Requirements for one length of a round guide rail:

- Job: with others end to end it forms a 37,485 mm line on which a cart runs at 13.9 m/s. A shorter piece makes up the remainder.
- Rollers: grooved for a 14 mm rail, each pressing with up to 300 N sideways and 200 N vertically.
- Holder: a sprung aluminium strip grips the rail from the beam's side along its full length.
- Joint: a stud centred on the joint has a pilot 6.98 mm in diameter that enters each rail by 10 mm. Beyond it an M6 x 1 thread reaches 20 mm from the joint.
- The step between two rails at a joint must stay under 0.03 mm.
- Felt wipers rub along the rail, in a dry hall with light dust.
- The line must come apart for shipping, with no piece over 7 m.

The shop needs 120 a year.

Rollers and felt both work on the rail's skin, so it must be hard and smooth, while its ends need threads. Hardened, chromed 14 mm shafting gives both: a hard skin over a core soft enough to tap. It comes in 6 m bars, and trimming each to 5,990 mm leaves enough to square both ends.

Nothing is drilled along the length, since the strip grips the plain surface. Each end has a 7.00 mm seat, 11 mm deep, then an M6 thread down to 23 mm. Both are deeper than the stud needs, so the rails' faces meet before the stud bottoms.

The seat is ground to run within 0.02 mm of the skin beside it. The pilot's 0.02 mm of play then lets both skins be lined up in a V-block while the joint is tightened. The outer edge is broken by only 0.2 mm, to keep the gap that the rollers cross small.

The model, in CadQuery:

```python
"""Rail."""

import cadquery as cq

BREAK = 0.5  # lead-in on bores and shafts
RAIL_D = 14
RAIL_L = 5990
RAIL_EDGE = 0.2
STUD_D = 7
STUD_THREAD = 6
STUD_SEAT_DEPTH = 11
STUD_DEPTH = 23

length = RAIL_L

rod = (
    cq.Workplane("XY")
    .circle(RAIL_D / 2)
    .extrude(length)
    .edges("%CIRCLE")
    .chamfer(RAIL_EDGE)
)
for end in ("<Z", ">Z"):
    rod = (
        rod.faces(end)
        .workplane()
        .cskHole(STUD_D, STUD_D + 2 * BREAK, 90, STUD_SEAT_DEPTH)
        .faces(end)
        .workplane()
        .hole(STUD_THREAD, STUD_DEPTH)
    )

result = rod
```
